This panel closes the back of a transfer switch cabinet and comes off for work on the load cables. The room is dusty and sometimes splashed; the target is IP54.

All positions count from the middle of the frame's rear face, which is 788 mm wide and 1,590 mm high. A 10 mm wide foam seal runs round the opening, with inner edges at 343 mm sideways and 708 mm up and down. It is squeezed from 4.5 to 3 mm and presses with about 36 kPa. M6 threads with 3 mm high spacer heads stand at ±380 mm sideways, at heights of 0 and ±650 mm, and on the middle line at ±730 mm.

The roof's edge hangs down to 778 mm above the middle. The side covers end 9 mm ahead of the rear face. A frame of light channels, welded inside, will keep the foam pressed between the screws. We build 300 a year.

A plain sheet with two bent edges is enough here, because the inner channels provide most of the stiffness. I laser cut it from 1.5 mm DC01, which needs no tool at 300 a year, and powder coat it. It weighs about 15 kg.

The foam covers about 42,400 mm², so it pushes with 0.036 x 42,400 = 1.5 kN, or on average 190 N on each of eight screws. The screw holes are 7 mm wide and lie outside the seal, so they are no way in for water.

The cover is 796 mm wide. Its upright edges are bent forward 12 mm and pass the frame with 2.5 mm to spare on each side. They hide the foam joint from splashes, stiffen the long sides and stop 1.5 mm short of the side covers.

Top and bottom stay flat. With a height of 1,572 mm, the sheet runs from the frame's lower edge to 1 mm below the roof's edge.

CAD program (FreeCAD, mm):

```python
"""Rear cover. Outside on z = 0, y upward from the frame's middle."""

import math

import FreeCAD as App
import Part
from FreeCAD import Vector

BOTH = (1, -1)
SHEET = 1.5  # thickness and inner bend radius of frame, covers and rails
FRAME_BOTTOM, FRAME_H = 95, 1590
MID = FRAME_BOTTOM + FRAME_H / 2
COVER_BOTTOM, COVER_H = FRAME_BOTTOM, 1572
REAR_W, REAR_EDGE = 796, 12
REAR_SCREW_X = 380
SCREW_ROWS = (-650, 0, 650)
CENTRE_SCREW = 730


def pins(diameter, places, start, end):
    return [Part.makeCylinder(diameter / 2, end - start, Vector(x, y, start)) for x, y in places]


def channel_section(width, depth, thickness):
    """A U with its back's outside on z = 0 and its legs toward +z."""
    outer, inner = width / 2, width / 2 - thickness
    bend = 2 * thickness  # outer bend radius, and height of the bend's centre
    flat = outer - bend

    def line(x1, z1, x2, z2):
        return Part.LineSegment(Vector(x1, 0, z1), Vector(x2, 0, z2)).toShape()

    def corner(side, radius):
        middle = radius * math.sqrt(0.5)
        return Part.Arc(
            Vector(side * flat, 0, bend - radius),
            Vector(side * (flat + middle), 0, bend - middle),
            Vector(side * (flat + radius), 0, bend),
        ).toShape()

    return Part.Face(Part.Wire([
        line(-outer, depth, -outer, bend),
        corner(-1, bend),
        line(-flat, 0, flat, 0),
        corner(1, bend),
        line(outer, bend, outer, depth),
        line(outer, depth, inner, depth),
        line(inner, depth, inner, bend),
        corner(1, thickness),
        line(flat, thickness, -flat, thickness),
        corner(-1, thickness),
        line(-inner, bend, -inner, depth),
        line(-inner, depth, -outer, depth),
    ]))


def cover_holes(side):
    return [(s * side, z) for s in BOTH for z in SCREW_ROWS] + [(0, s * CENTRE_SCREW) for s in BOTH]


section = channel_section(REAR_W, REAR_EDGE, SHEET)
section.translate(Vector(0, COVER_BOTTOM - MID, 0))
cover = section.extrude(Vector(0, COVER_H, 0))
cover = cover.cut(pins(7, cover_holes(REAR_SCREW_X), 0, SHEET))

result = cover
Part.show(result)
```
